Three of these posts hold the two plates of a small quadcopter's cage 23 mm apart, which makes 15,000 a year. An M2 screw comes in from each end and reaches up to 5.5 mm deep, and the front posts also take sideways knocks in crashes. Propeller tips sweep past 3.9 mm from the post's axis and must clear it by 2 mm; every gram counts.

With tips 3.9 mm from the axis and 2 mm to be kept clear, the post can be at most 3.8 mm thick. I make it 3.5 mm, which leaves 2.2 mm of air and a wall of 0.75 mm round the M2 thread.

It is turned from 6061-T6 bar, which threads cleanly and weighs under half a gram at this size. Each end is tapped 7.5 mm deep, so the longest screw has 2 mm to spare, and drilled to 8.5 mm to give the tap room. That leaves 6 mm of solid bar in the middle, where a through hole would only weaken it against knocks.

The ends are square, since they set the plates' distance, with 0.2 mm chamfers. A diamond knurl lets fingers hold the post while the screws are driven, and black anodising finishes it.

The model, in FreeCAD:

```python
"""Standoff. Diamond-knurled, tapped M2 at both ends."""

import FreeCAD as App
import Part
from FreeCAD import Vector

M2 = 2
POST_D, POST_H, POST_CHAMFER = 3.5, 23, 0.2
TAP_DRILL, TAP_DEPTH, DRILL_DEPTH = 1.6, 7.5, 8.5

post = Part.makeCylinder(POST_D / 2, POST_H)
rims = [e for e in post.Edges if isinstance(e.Curve, Part.Circle)]
post = post.makeChamfer(POST_CHAMFER, rims)

for end, inward in (
    (Vector(0, 0, POST_H), Vector(0, 0, -1)),
    (Vector(0, 0, 0), Vector(0, 0, 1)),
):
    post = post.cut(Part.makeCylinder(M2 / 2, TAP_DEPTH, end, inward))
    post = post.cut(Part.makeCylinder(TAP_DRILL / 2, DRILL_DEPTH, end, inward))

result = post
Part.show(result)
```
